A plastic cap closes each end of an outdoor machine's hollow aluminium body. This part seals the joint. Sizes are in mm from the body's centreline and from the ground.

- Body end: ±58 wide from height 40 to 148, with hollow wings out to ±94 above that, up to 173.5.
- Main hollow: ±48 from 45 to 110, with its bottom corners rounded to 2; ±53 up to 151, ±41 up to 157.
- An open channel, ±40, starts at 163. Its undercuts reach ±48.5 up to 168.5 and must be covered.
- Cap edge: ±57.5 at the sides, 39.5 at the bottom, ±95 at the wings, 174.5 at the top.
- Four round stops on the cap, 7.5 across, at (±52.5, 45.5) and (±52.5, 158), hold it 1.35 off the body.
- Splashing water, IP54; the cap comes off for service.
- 2,000 a year.

The gap is fixed at 1.35 mm by the stops, so I choose soft closed-cell foam 2 mm thick, which is squeezed by a third. It is a flat shape, cut on a steel-rule die.

The outside follows the cap's edge, so the foam also covers the ends of the hollow wings and the undercuts. The open channel is cut out at ±40. The main opening is 94 wide and 112 high, 1 mm inside the lower walls.

The upper stops pass through 7.5 mm holes. The lower ones stand too near the edge for a closed hole, so the foam passes inside them and its outer corners are cut away. There the opening's 8 mm corner radius leaves a strip 3.7 mm wide; a square corner would leave 1.8. The metal beneath is narrower still, about 0.9 mm, so these corners are the ones to watch in the spray test.

CAD program (CadQuery, mm):

```python
"""Cap gasket."""

import math
import cadquery as cq

SIDES = (1, -1)
BODY_X = 58
BODY_Z = 40
LOWER_WALL = 10
FLOOR_T = 5
CEILING_Z = 157
DECK_Z, CHANNEL_X, CHANNEL_Z, DECK_FLAT_X = 173.5, 40, 163, 49
WING_X = 94
WING_Z = 148
WING_EDGE_Z = 154
WING_CROWN = (72, 168)
CAP_SCREW_X = 52.5
CAP_SCREW_Z = (45.5, 158)
GASKET_T = 2
CAP_STOP_D = 7.5
CAP_PROUD = 1
CAP_X, CAP_Z0 = 57.5, 39.5


def both_sides(points):
    """The points at +x and at -x."""
    return [(side * x, y) for x, y in points for side in SIDES]


def wing_arc(inset=0.0):
    """Centre and radius of the wing's upper face, at +x."""
    arc = cq.Edge.makeThreePointArc(
        cq.Vector(DECK_FLAT_X, DECK_Z, 0), cq.Vector(*WING_CROWN, 0), cq.Vector(WING_X, WING_EDGE_Z, 0)
    )
    return arc.arcCenter(), arc.radius() - inset


def on_wing(x, inset=0.0):
    centre, radius = wing_arc(inset)
    return x, centre.y + math.sqrt(radius**2 - (x - centre.x) ** 2)


def cap_outline():
    """The cap seen from the end: the body's section, a little proud of it, but 0.5 inside it at the sides."""
    tip, top, wing = WING_X + CAP_PROUD, DECK_Z + CAP_PROUD, WING_Z - CAP_PROUD
    crown = [on_wing(at, -CAP_PROUD) for at in (WING_CROWN[0], tip)]
    return (
        cq.Workplane("XY")
        .moveTo(0, CAP_Z0)
        .lineTo(CAP_X, CAP_Z0)
        .lineTo(CAP_X, wing)
        .lineTo(tip, wing)
        .lineTo(*crown[1])
        .threePointArc(crown[0], (DECK_FLAT_X, top))
        .lineTo(0, top)
        .mirrorY()
    )


gasket = (
    cap_outline()
    .extrude(GASKET_T)
    .edges("|Z")
    .filter(lambda e: e.Center().y < WING_EDGE_Z + 3 and abs(e.Center().x) > 1)
    .fillet(2)
)

channel = (
    cq.Workplane("XY", origin=(0, CHANNEL_Z, 0))
    .box(2 * CHANNEL_X, 20, GASKET_T, centered=(True, False, False))
)
window = (
    cq.Workplane("XY", origin=(0, (BODY_Z + FLOOR_T + CEILING_Z) / 2, 0))
    .box(
        2 * (BODY_X - LOWER_WALL) - 2,
        CEILING_Z - BODY_Z - FLOOR_T,
        GASKET_T,
        centered=(True, True, False),
    )
    .edges("|Z")
    .fillet(8)
)
upper_stops = (
    cq.Workplane("XY")
    .pushPoints(both_sides([(CAP_SCREW_X, CAP_SCREW_Z[1])]))
    .circle(CAP_STOP_D / 2)
    .extrude(GASKET_T)
)
lower_stops = (  # it passes inside the lower stops
    cq.Workplane("XY")
    .pushPoints(both_sides([(CAP_SCREW_X + 5, CAP_SCREW_Z[0] - 5)]))
    .box(CAP_STOP_D + 10, CAP_STOP_D + 10, GASKET_T, centered=(True, True, False))
    .edges("|Z")
    .fillet(CAP_STOP_D / 2)
)

result = gasket.cut(channel).cut(window).cut(upper_stops).cut(lower_stops)
```
